- Hangs a wind turbine's shaft in its upper bearing and keeps rain off that bearing.
- Datum: the bearing's top face, on the axis.
- Shaft: 8 across, its end flush with the datum, with an M3 thread 7 deep.
- Bearing: inner ring 8 to 10.6 across, turning with the shaft; outer ring 16 across, standing still.
- Round it, flush with the datum, the housing's fixed rim, 18.8 across.
- Load: 10 N of rotor weight, at up to 1,050 rpm.
- Open to rain and sun, and visible from above.
- 1,500 a year.

This piece has to touch the turning ring and nothing that stands still. A nose 10.4 across and 0.5 high sits on the inner ring, and the brim runs 0.5 above the fixed rim. The brim is 20 across, 0.6 past the housing on each side, so water flung off its edge lands outside the bearing.

The top slopes from a 9 mm flat down to a 0.5 thick edge, so rain runs off even when the rotor stands still. A countersunk M3 screw in the flat holds the cap to the shaft and leaves no head standing up. Total height is 2.

It is round all over, so I turn it from 6061 bar and paint it.

CAD program (CadQuery, mm):

```python
"""Rain cap. Screwed to the shaft's end, it rests on the upper bearing's inner ring, roofs the bearing and flings the rain off."""

import cadquery as cq

SINK_D, SINK_HOLE = 6.72, 4  # seat of an ISO 10642 M3 head; the wide hole leaves a land under it in the cap's 2 mm
RAIN_CAP_D = 20
RAIN_CAP_H = 2
RAIN_CAP_TOP = 9
RAIN_CAP_RIM = 0.5
RAIN_CAP_GAP = 0.5
NOSE_D = 10.4  # it meets only the bearing's inner ring

cap = (
    cq.Workplane("XZ")
    .polyline([
        (0, 0),
        (NOSE_D / 2, 0),
        (NOSE_D / 2, RAIN_CAP_GAP),
        (RAIN_CAP_D / 2, RAIN_CAP_GAP),
        (RAIN_CAP_D / 2, RAIN_CAP_GAP + RAIN_CAP_RIM),
        (RAIN_CAP_TOP / 2, RAIN_CAP_H),
        (0, RAIN_CAP_H),
    ])
    .close()
    .revolve(360, (0, 0, 0), (0, 1, 0))
    .faces(">Z")
    .workplane(origin=(0, 0, RAIN_CAP_H))
    .cskHole(SINK_HOLE, SINK_D, 90)
)

result = cap
```
